Design the piece that joins the front legs of two landing skids to a drone's body.
- Datum: x forward, y left, z up, in mm.
- Each skid ends in a foot of 36 x 52 with rounded ends. Its face is centred at x = 172, y = ±42.8, z = -66.1 and leans 29°, facing up and inboard. A pilot, 18 across and 2.5 high, stands on it, and two M4 screws come from below, 39 apart across the aircraft. This front foot fixes the skid fore and aft.
- The formed belly skin has openings of 38 x 52.5, centred at y = ±40.6. Its inner face lies at about z = -72 on the centreline.
- A plywood bulkhead faces forward at x = 153. The floor above starts at z = -22.
- In a hard landing each foot takes 100 N upward at a runner 122 outboard of it.
- Skids must be replaceable. 150 blocks a year.

The landing load matters less as a push than as a lever: 100 N x 122 mm is 12 N m at each foot. Over the 45 mm from the inner screw to the foot's outer edge that pulls the screw with at most about 270 N. So each screw gets an M4 heat-set insert in a boss 11 mm across and 12 mm high. The holes for them are 5.6 mm across, and their countersinks 6.2 mm. A 5 mm hole would be 0.6 mm too tight for the usual M4 insert, which would displace too much plastic and go in badly; 5.6 mm still leaves 2.7 mm of boss round each insert.

The thin belly can't take this, so two leaning pads stand through its openings and meet the feet directly. Each is 57 mm long, reaching further inboard than the foot to surround the inner insert. A round recess of 18.6 mm takes the pilot and fixes the skid's place.

A 4 mm web joins the pads across the aircraft. Ribs carry the load back to a 1.5 mm plate bonded to the bulkhead, and a 1.5 mm flange spreads the rest over the belly. The top stays at z = -36, clear of the floor. Leaning pads on a curved flange suit sintered PA12, with no mould to pay back over 150 pieces.

The part in FreeCAD (millimetres):

```python
"""Front skid block."""

import math
import FreeCAD as App
import Part
from FreeCAD import Vector

UP, DOWN = 1, -1
CHORD_Z = 298  # chord plane (z = 0) above the ground
GLUE = 0.1  # bond line
FIT = 0.14  # frames and ribs stand this far inside the skin
PLY = 3  # plywood of frames and ribs
SEAM_Y, TIP_Y = 195, 1004
BODY_LINES = [
    (0, 558, -278, 373, 111, -0.14, 44, 1.2, 338, 77, 0.2, 30, 1.2),
    (30, 547, -262, 373, 104.5, -0.14, 30, 1.2, 338, 72.5, 0.2, 21, 1.2),
    (55, 517, -231, 363, 87, -0.13, 9, 1.1, 331, 60.5, 0.19, 7, 1.25),
    (75, 468, -206, 334, 62, -0.1, 2.8, 0.9, 309, 42, 0.14, 2.5, 1.35),
    (95, 403, -187, 283, 43.5, -0.05, 1.2, 0.6, 271, 25, 0.07, 1.1, 1.5),
    (120, 362, -172, 234, 35, -0.01, 0.7, 0.3, 231, 18.5, 0.01, 0.7, 1.6),
    (155, 337, -160, 208, 33, 0, 0.5, 0.2, 208, 17.5, 0, 0.5, 1.6),
]
ROOT_LINE = (SEAM_Y, 315, -105, 190, 32, 0, 0.5, 0.2, 190, 17, 0, 0.5, 1.6)
TIP_LINE = (TIP_Y, -110, -312, -164, 13.5, 0, 0.5, 0.05, -164, 7.5, 0, 0.5, 1.6)
ROOT_FILLET = 48  # the trailing edge curves back by this much from the elevon to the seam
ELEVON_Y = 498
SKID_Y = 165
SKID_LEAN = 29
SKID_T, SKID_EDGE = 15.4, 7.5
RUNNER_H = (24, 26)
SKID_ENDS = (252, 274)  # up the plane from the runner's middle, to the front and the rear foot
FOOT = (36, 52, 5)
FOOT_PILOT = (18, 2.5)
FOOT_SCREW_Y = 19.5
FOOT_INSERT, FOOT_BOSS, PILOT_PLAY = (5.6, 8), (11, 12), 0.3  # M4 heat-set insert: width of its hole, and its length
FOOT_PAD = 57  # length of the pad that a foot lies on; it reaches further inboard, round the inner insert
SKID_WEB, SKID_FLANGE, SKID_BLOCK_Z, FOOT_OFF = 4, 1.5, (-36, -19), 19
MID_FRAME_X = 150
FOOT_X = MID_FRAME_X + PLY + FOOT_OFF


def wing_line(y):
    """The wing's section: straight from root to tip, but for the fillet of the trailing edge."""
    line = [a + (b - a) * (y - SEAM_Y) / (TIP_Y - SEAM_Y) for a, b in zip(ROOT_LINE, TIP_LINE)]
    line[2] -= ROOT_FILLET * (max(ELEVON_Y - y, 0) / (ELEVON_Y - SEAM_Y)) ** 2
    return line


def body_batten():
    """The body's rows and their slopes on a batten that is level at the centreline and runs into the wing."""
    rows = [*BODY_LINES, wing_line(SEAM_Y)]
    slopes = [[1] + [0] * 12 for _ in BODY_LINES] + [[b - a for a, b in zip(wing_line(SEAM_Y - 0.5), wing_line(SEAM_Y + 0.5))]]
    for _ in range(30):
        for i in range(1, len(rows) - 1):
            p, q = rows[i][0] - rows[i - 1][0], rows[i + 1][0] - rows[i][0]
            slopes[i] = [(3 * (q * (b - a) / p + p * (c - b) / q) - q * m - p * n) / (2 * (p + q)) for a, b, c, m, n in zip(*rows[i - 1 : i + 2], slopes[i - 1], slopes[i + 1])]
    return rows, slopes


BATTEN = body_batten()


def line_at(y):
    y = abs(y)
    if y >= SEAM_Y:
        return wing_line(y)
    rows, slopes = BATTEN
    i = sum(row[0] <= y for row in rows) - 1
    step = rows[i + 1][0] - rows[i][0]
    t = (y - rows[i][0]) / step
    return [(1 + 2 * t) * (1 - t) ** 2 * a + t * t * (3 - 2 * t) * b + step * t * (1 - t) * ((1 - t) * m - t * n) for a, b, m, n in zip(rows[i], rows[i + 1], slopes[i], slopes[i + 1])]


def half_line(line, side):
    """Nose, tail, crest, height, fullness, tail height and tail slope of the back or the belly."""
    return (*line[1:3], *(line[3:8] if side == UP else line[8:13]))


def rise(x, nose, tail, crest, height, full, end, slope):
    """Height of a half section: an elliptic nose, a reflexed run aft, and a rounded trailing edge."""
    if x > crest:
        s = min((x - crest) / (nose - crest), 1)
        return height * math.sqrt(1 - s * s) * (1 + full * s * s)
    run, edge = (crest - x) / (crest - tail), min(max((x - tail) / (end + 1), 0), 1)
    return (end + (height - end) * (1 - (3 - slope) * run**2 + (2 - slope) * run**3)) * math.sqrt(edge * (2 - edge))


def skin_z(x, y, side, out=0.0):
    """z of the skin's inner face over (x, y), or of a face that lies further out by `out`."""
    at = lambda x, y: rise(x, *half_line(line_at(y), side))
    lean = math.hypot(1, at(x + 0.5, y) - at(x - 0.5, y), at(x, y + 0.5) - at(x, y - 0.5)) if out else 1
    return side * (GLUE + at(x, y) + out * lean)


def curve(points):
    spline = Part.BSplineCurve()
    spline.interpolate(Points=points, Parameters=[float(k) for k in range(len(points))])
    return spline.toShape()


def steps(first, last, count):
    return [first + (last - first) * k / count for k in range(count + 1)]


def patch(xs, ys, side, inner, outer):
    """A slab that follows the skin over xs and ys, between two faces that lie so far out from its inner face."""
    sections = []
    for y in steps(*ys, 12):
        a, b = ([Vector(x, y, skin_z(x, y, side, out)) for x in steps(*xs, 14)] for out in (inner, outer))
        sections.append(Part.Wire([curve(a), Part.makeLine(a[-1], b[-1]), curve(b), Part.makeLine(b[0], a[0])]))
    return Part.makeLoft(sections, True, False, False, 8)


def pos(x=0, y=0, z=0):
    return App.Placement(Vector(x, y, z), App.Rotation())


def placed(shape, place):
    shape.Placement = place
    return shape


def slot(length, width):
    """A face with round ends, long in y."""
    r, y = width / 2, (length - width) / 2
    return Part.Face(Part.Wire([
        Part.makeLine(Vector(r, -y, 0), Vector(r, y, 0)),
        Part.Arc(Vector(r, y, 0), Vector(0, y + r, 0), Vector(-r, y, 0)).toShape(),
        Part.makeLine(Vector(-r, y, 0), Vector(-r, -y, 0)),
        Part.Arc(Vector(-r, -y, 0), Vector(0, -y - r, 0), Vector(r, -y, 0)).toShape(),
    ]))


RUNNER_Z = SKID_EDGE - App.Rotation(Vector(1, 0, 0), SKID_LEAN).multVec(Vector(0, SKID_EDGE - SKID_T / 2, SKID_EDGE - RUNNER_H[0] / 2)).z  # the runner lies on the ground
SKIDS = [App.Placement(Vector(0, side * SKID_Y, RUNNER_Z - CHORD_Z), App.Rotation(Vector(1, 0, 0), side * SKID_LEAN)) for side in (1, -1)]  # left and right; z runs up the skid's plane

x, top = FOOT_X, SKID_BLOCK_Z[0]
face, belly = x - FOOT_OFF, lambda inner, outer: patch((x - 30, x + 30), (-76, 76), DOWN, inner, outer)
feet = [place * pos(FOOT_X, 0, SKID_ENDS[0]) for place in SKIDS]
# turned a quarter, so that the seams of the bosses lie inside the web
screws = [foot * App.Placement(Vector(0, side * FOOT_SCREW_Y, 0), App.Rotation(Vector(0, 0, 1), 90)) for foot in feet for side in (1, -1)]
half = round(feet[0].multVec(Vector(0, FOOT[1] / 2, 0)).y)

flange = belly(-FIT - SKID_FLANGE, -FIT).common(
    Part.makeBox(2 * FOOT_OFF + 5, 2 * half + 10, 200, Vector(face, -half - 5, -200))
)

above = belly(-30, -FIT - SKID_FLANGE / 3)
pads = []
for foot, side in zip(feet, (1, -1)):
    outline = placed(slot(FOOT_PAD, FOOT[0]), foot * pos(y=side * (FOOT[1] - FOOT_PAD) / 2))
    pads.append(outline.extrude(Vector(0, 0, 20)).cut(above))

webs = Part.makeBox(SKID_WEB, 2 * half, 50, Vector(x - SKID_WEB / 2, -half, top - 50))
webs = webs.multiFuse(
    [Part.makeBox(SKID_FLANGE, 2 * half, 50, Vector(face, -half, top - 50))]
    + [Part.makeBox(FOOT_OFF, SKID_WEB, 50, Vector(face, foot.Base.y - SKID_WEB / 2, top - 50)) for foot in feet]
).removeSplitter()
webs = webs.cut(belly(-FIT - SKID_FLANGE * 2 / 3, 60))

bosses = [placed(Part.makeCylinder(FOOT_BOSS[0] / 2, FOOT_BOSS[1] - 1 if False else FOOT_BOSS[1]), screw) for screw in screws]
part = flange.multiFuse([*pads, webs, *bosses]).removeSplitter()

holes = []
for screw in screws:
    sink = FOOT_INSERT[0] / 2 + 0.3
    holes.append(placed(Part.makeCylinder(FOOT_INSERT[0] / 2, FOOT_INSERT[1] + 2), screw))
    holes.append(placed(Part.makeCone(sink, 0, sink), screw))
for foot in feet:
    holes.append(placed(Part.makeCylinder(FOOT_PILOT[0] / 2 + PILOT_PLAY, FOOT_PILOT[1] + PILOT_PLAY), foot))

result = part.cut(holes)
Part.show(result)
```
